A driverless forklift stands on two hollow legs, and this part joins the tops of a leg's two walls over its rear stretch. The walls are 20 and 10 mm thick, 290 apart inside, and stand from z 70 to z 366 above the ground; a 12 mm plate already joins them at the bottom, and rollers running along the inner wall twist the leg with up to 4 kN m. The leg starts at y 570 from the truck's rear, a steering motor that is lowered in from above begins at y 1,094, and a flat cover lies on the wall tops, held by M5 screws at y 610 and y 1,010, 110 to each side of the leg's middle; 300 ties are needed a year.

Twist decides this part. With only a bottom plate the leg is an open trough: 4 kN m would turn it by about 1.3° over 480 mm if it is free to warp. A top plate closes it into a box some 300 times as stiff.

I use 12 mm S355, the same thickness as the bottom plate, laser-cut to 290 x 480 mm and welded to both walls. It runs from y 570 to y 1,050, so the steering motor still drops in with 44 mm to spare.

Its top is flush with the walls, so the cover lies flat on all three. The four cover screws go into M5 threads tapped straight through the plate; 12 mm gives more than two diameters of thread. It needs no other features.

The model, in build123d:

```python
"""Leg tie. x from the leg's middle, y from the truck's rear, z up from the plate's underside, which lies 354 above the ground."""

from build123d import *

Z = Vector(0, 0, 1)
CUT = Mode.SUBTRACT
half_width = 950
body_y = 570
leg_y = 1800
skirt_t = 10
inside_x = half_width - skirt_t
plate_t = 12
wall_t = 20
leg_x = 630
leg_inside = inside_x - leg_x - wall_t
tie_y = 1050
leg_cover_spots = [(x, y) for y in (610, 1010, leg_y - wall_t / 2) for x in (-110, 110)]


def at(point, way=Z):
    """A place whose z axis points along way."""
    return Plane(point, z_dir=way).location


def block(x0, x1, y0, y1, z0, z1, r=0, mode=Mode.ADD):
    """A box between its faces, with upright edges of radius r."""
    with BuildSketch(Plane.XY.offset(min(z0, z1))) as plan, Locations(((x0 + x1) / 2, (y0 + y1) / 2)):
        RectangleRounded(abs(x1 - x0), abs(y1 - y0), r) if r else Rectangle(abs(x1 - x0), abs(y1 - y0))
    extrude(plan.sketch, abs(z1 - z0), mode=mode)


def boss(d, points, way, length, mode=Mode.ADD):
    with Locations(*(at(p, way) for p in points)):
        Cylinder(d / 2, length, align=(Align.CENTER, Align.CENTER, Align.MIN), mode=mode)


def hole(d, points, way, depth):
    boss(d, points, way, depth, CUT)


def on(plane, spots, centre=(0, 0), height=0):
    return [plane.from_local_coords((centre[0] + x, centre[1] + y, height)) for x, y in spots]


def plan(spots, z=0, centre=(0, 0)):
    return on(Plane.XY, spots, centre, z)


with BuildPart() as tie:
    block(-leg_inside / 2, leg_inside / 2, body_y, tie_y, 0, plate_t)
    hole(5, plan([p for p in leg_cover_spots if p[1] < tie_y]), Z, plate_t)

result = tie.part
```
